- Carries a 230 g mapping camera in a drone's turning head and ties the head's four thin walls together behind it.
- Datum: the lens axis, which passes through the cradle's centre.
- The camera's back, 59.8 x 59 mm, lies against one face. It has a 1/4-20 thread on the axis. The screw is 9.5 mm long with an 11 mm head, and must enter 4.5 mm.
- Two walls stand 59 mm apart; each is held by M2.5 screws 20.3 mm either side of the axis.
- The other two stand 60 mm apart, with M2.5 screws 23 mm either side.
- The camera's cable, 2 mm thick, leaves its back 11.5 mm off the axis towards one of the walls that stand 59 mm apart, and 10 mm off it towards one of the other two. It must pass the cradle.
- The wall screws reach 4.5 mm in.
- Every gram turns with the head, up to 240 degrees a second.
- 240 a year, outdoors.

The cradle needs threads in all four edges, which rules out thin sheet and laminate. I mill it from 6061 as a block of 60 x 59 that fills the space between the walls, so they screw straight to it and make a stiff box.

The camera screw sets the thickness. It is 9.5 long and must enter 4.5, which leaves 5 mm of cradle. That also gives the M2.5 edge threads 1.25 mm of metal on either side. They are 5.3 deep, a little more than the screws reach.

The hole for the camera screw is 6.6. Two windows, 30 x 11, take out about 9 g, and one of them lets the camera's cable through. Between them stays a bar 16 wide, which seats the 11 mm screw head, and outside them there is room for the edge threads. The windows' 3.5 mm corners allow a stout cutter. Windows and outline are cut from one side, then the other is faced.

CAD program (build123d, mm):

```python
"""Camera cradle."""

from build123d import *

THIN = 1.5
PITCH = {2.5: 0.45, 3: 0.5}
TRIPOD_HOLE = 6.6
VEE_HALF = 31.5
HEAD_HALF = 29.5
CRADLE_T = 5
CRADLE_BOLT = 20.3
COVER_BOLT = 23
CRADLE_WINDOW, CRADLE_WINDOW_Y = (30, 11), 13.5
HEAD_THREAD = 5.3


def corners(x, y):
    return [(x, -y), (x, y), (-x, y), (-x, -y)]


def turned(outline):
    """A solid of revolution about z from its (radius, z) corners."""
    with BuildPart(mode=Mode.PRIVATE) as body:
        with BuildSketch(Plane.XZ):
            Polygon(*outline, align=None)
        revolve(axis=Axis.Z)
    return body.part


def holes(places, d):
    """Round holes in the sketch that is being drawn."""
    add([Pos(*place) * Face(Wire.make_circle(d / 2)) for place in places], mode=Mode.SUBTRACT)


def tapped(d, depth):
    """A blind thread below z = 0, with two pitches of core hole under it."""
    core, end = (d - PITCH[d]) / 2, depth + 2 * PITCH[d]
    add(turned([(0, 0), (d / 2, 0), (d / 2, -depth), (core, -depth), (core, -end), (0, -end - 0.6 * core)]), mode=Mode.SUBTRACT)


with BuildPart() as cradle:
    with BuildSketch():
        Rectangle(2 * (VEE_HALF - THIN), 2 * HEAD_HALF)
        with GridLocations(0, 2 * CRADLE_WINDOW_Y, 1, 2):
            RectangleRounded(*CRADLE_WINDOW, 3.5, mode=Mode.SUBTRACT)
        holes([(0, 0)], TRIPOD_HOLE)
    extrude(amount=CRADLE_T / 2, both=True)
    for a, b in corners(1, 1):
        with Locations(Plane((a * CRADLE_BOLT, b * HEAD_HALF, 0), z_dir=(0, b, 0)), Plane((a * (VEE_HALF - THIN), b * COVER_BOLT, 0), z_dir=(a, 0, 0))):
            tapped(2.5, HEAD_THREAD)

result = cradle.part
```
